This is a folding propeller blade for a spraying drone. Two of them make one rotor that turns anticlockwise seen from above. The rotor must lift 110 N at no more than 6,200 rpm with about 3 N m of torque.

Each blade swings on a fixed steel bush, 7.92 mm in diameter, whose axis is 21 mm from the shaft and parallel to it. Between the faces at the bush's ends, an O-ring and a washer leave exactly 11 mm for the blade; the washer is 16 mm across. A pillar between the blades, 12 mm wide, has its face 8.5 mm from the shaft, and the blade must turn past it to fold back by at least 82 degrees either way.

The next rotor's shaft is 702 mm away, so keep the tip within 320 mm of the shaft. Blades meet spray mist, dust and the odd stalk. Three such rotors on each machine make 12,000 blades a year.

At 6,200 rpm the blade's own pull governs its root. I estimate 2.2 kN, to be checked by a spin test.

The root is 24 mm wide and 5 mm thick, with a boss 16 mm across and 11 mm high round the hole. Beside the 8 mm hole that leaves 16 x 5 + 8 x 6 = 128 mm², so 17 MPa on average and perhaps three times that at the hole's edge. The round root has a radius of 12 mm about the pivot, cut flat 11.7 mm behind it, and passes the pillar by 0.5 mm as it turns.

The tip is 271 mm from the pivot, for a 584 mm disc. The chord is widest, 50 mm, a quarter of the way out. Pitch falls from 21 degrees to 7; at 212 mm from the shaft it is 9.5 degrees, an advance of 2π x 212 x tan 9.5° = 223 mm a turn.

I mould it in PA6-GF30, gated at the root so that the fibres run along the pull, and ream the hole for a close fit on the bush.

The part in CadQuery (millimetres):

```python
"""Blade CCW. The origin is on the pivot's axis, 21 mm from the shaft, at half the boss's height; the tip points to +x and z is up."""

from math import cos, radians, sin, sqrt
import cadquery as cq

ROOT_D = 24
ROOT_T = 5
ROOT_L = 22
EYE_D = 16
EYE_H = 11
BLADE_HOLE_D = 8
BLADE_ROWS = [(11, 10.5, -11, 4.8, 0), (31, 13, -19, 6, 15), (51, 15.5, -30, 5, 21), (71, 17, -33, 4.3, 20.5), (91, 17, -32, 4, 18),
              (111, 17, -30.5, 3.8, 15.5), (131, 16.5, -29, 3.5, 13.5), (151, 16, -27, 3.2, 12), (171, 15, -25, 2.9, 10.5), (191, 14, -23, 2.6, 9.5),
              (211, 13, -20.5, 2.4, 9), (231, 11.5, -18, 2.1, 8), (251, 9.5, -15.5, 1.8, 7.5), (271, 5, -12.5, 1.5, 7)]
BLADE_DROOP = 4


def level(z):
    return cq.Workplane("XY").workplane(offset=z)


def station(x):
    return cq.Workplane("YZ").workplane(offset=x)


def flipped(half):
    return half + [(x, -y) for x, y in reversed(half)]


def turned(profile):
    """A profile of (radius, height) revolved about the z axis."""
    return cq.Workplane("XZ").polyline(profile).close().revolve(360, (0, 0), (0, 1))


def blade_point(row, hand, along, side):
    """A point of a blade's section: along the chord from 0 to 1, on the upper (1) or lower (-1) face or the camber line (0)."""
    x, lead, trail, thick, pitch = row
    half = 5 * thick * (0.297 * sqrt(along) - 0.126 * along - 0.352 * along ** 2 + 0.284 * along ** 3 - 0.103 * along ** 4) + 0.4 * along  # NACA four-digit
    camber = 0.14 * (lead - trail) * along * (1 - along) * min(pitch / 7, 1)
    y, z, turn = lead + (trail - lead) * along, camber + side * half, radians(pitch)
    return hand * (y * cos(turn) - z * sin(turn)), y * sin(turn) + z * cos(turn) - BLADE_DROOP * (x / BLADE_ROWS[-1][0]) ** 2


hand = 1

steps, sections = (1, 0.8, 0.6, 0.4, 0.22, 0.1, 0.03), []
for row in BLADE_ROWS:
    points = [blade_point(row, hand, t, side) for t, side in [(t, 1) for t in steps] + [(0, 0)] + [(t, -1) for t in reversed(steps)]]
    sections.append(station(row[0]).spline(points).close().val())

root_side = (
    cq.Workplane("XZ")
    .polyline(flipped([(0.3 - ROOT_D / 2, ROOT_T / 2), (ROOT_D / 2, ROOT_T / 2), (ROOT_L + 1, 1.6)]))
    .close()
    .extrude(ROOT_D, both=True)
)
root = (
    cq.Workplane("XY")
    .center((ROOT_L - ROOT_D / 2) / 2, 0)
    .slot2D(ROOT_L + ROOT_D / 2, ROOT_D)
    .extrude(ROOT_T, both=True, taper=1)
    .intersect(root_side)
    .union(turned(flipped([(0, EYE_H / 2), (EYE_D / 2, EYE_H / 2), (EYE_D / 2 + 0.5, ROOT_T / 2)])))
)
blade = (
    cq.Workplane(obj=cq.Solid.makeLoft(sections))
    .union(root)
    .cut(level(-EYE_H / 2).circle(BLADE_HOLE_D / 2).extrude(EYE_H))
)

result = blade
```
